A soccer robot's bumper must be soft outside, since robots of 40 kg bump into each other all through a match. This part covers one half of it; the two halves are mirror images. Datum: the robot's centre, x to the side, y to the rear.

- It is glued to a metal rail 53 mm high, whose outer face runs from (106, -244) through corners at (164, -244), (248, -128), (248, 109) and (161, 229) to (0.5, 229) mm.
- The rail's corners are rounded, 11.8 mm radius outside.
- The rail's cut end at x = 106 mm borders the ball's mouth and must not be met bare from the front. Keep 100 mm clear on each side of the centre.
- The robot may be 520 mm wide in all.
- Use is indoors.
- 12 a year, preferably of one shape.

The width limit leaves 12 mm outside the rail at each side. The pad takes 8 mm, which brings the robot to 512 mm and keeps 4 mm a side for glue and tolerance.

A mould for twelve pads a year would not pay. A strip of uncured EPDM sheet, 53 mm high like the rail, is cut and cured round a hot form, which gives it the rail's four corners with an inner radius of 11.8 mm. It then lies on the rail without strain on the glue.

At the mouth the strip runs 3 mm past the rail's end, to x = 103 mm, so that the ball and other robots meet rubber first. Its two corners there are rounded 4 mm, because a sharp corner is where a glued strip starts to peel. Top and bottom are alike, so a pad turned over fits the other half.

CAD program (OpenSCAD, mm):

```openscad
// Bumper pad.

$fn = 96;

plate_5 = 4.76;
front_y = -252;
half_width = 256;
nose_half = 168;
corner_angle = 54;
rear_y = 237;
tail_half = 165;
bumper_z = [14, 67];
pad_t = 8;
rail_t = plate_5;
rail_r = 7;
mouth_half = 105;
pad_end_r = 4;

pad_r = rail_r + rail_t;            // inner bend radius
pad_h = bumper_z[1] - bumper_z[0];
pad_front_x = mouth_half - 2;
pad_rear_x = 0.5;
eps = 0.01;

// The bumper's outline, with its four right-hand corners and a square left side.
module outline() {
    slope = tan(corner_angle);
    polygon([
        [nose_half, front_y],
        [half_width, front_y + (half_width - nose_half) * slope],
        [half_width, rear_y - (half_width - tail_half) * slope],
        [tail_half, rear_y],
        [-half_width, rear_y],
        [-half_width, front_y]
    ]);
}

// Bent strip along the inside of the outline, open on the left.
module pad_profile() {
    difference() {
        offset(r = pad_r + pad_t) offset(delta = -pad_r - pad_t) outline();
        offset(r = pad_r) offset(delta = -pad_r - pad_t) outline();

        translate([-half_width - eps, front_y - eps]) {
            square([half_width + pad_rear_x + eps, rear_y - front_y + 2 * eps]);
            square([half_width + pad_front_x + eps, -front_y]);
        }
    }
}

// Rounds the lower corner of the pad's front end.
module end_round() {
    translate([pad_front_x, front_y + pad_t + eps, -pad_h / 2])
        rotate([90, 0, 0])
            linear_extrude(height = pad_t + 2 * eps)
                difference() {
                    translate([-eps, -eps]) square(pad_end_r + eps);
                    translate([pad_end_r, pad_end_r]) circle(r = pad_end_r);
                }
}

module bumper_pad() {
    difference() {
        linear_extrude(height = pad_h, center = true) pad_profile();
        end_round();
        mirror([0, 0, 1]) end_round();
    }
}

bumper_pad();
```
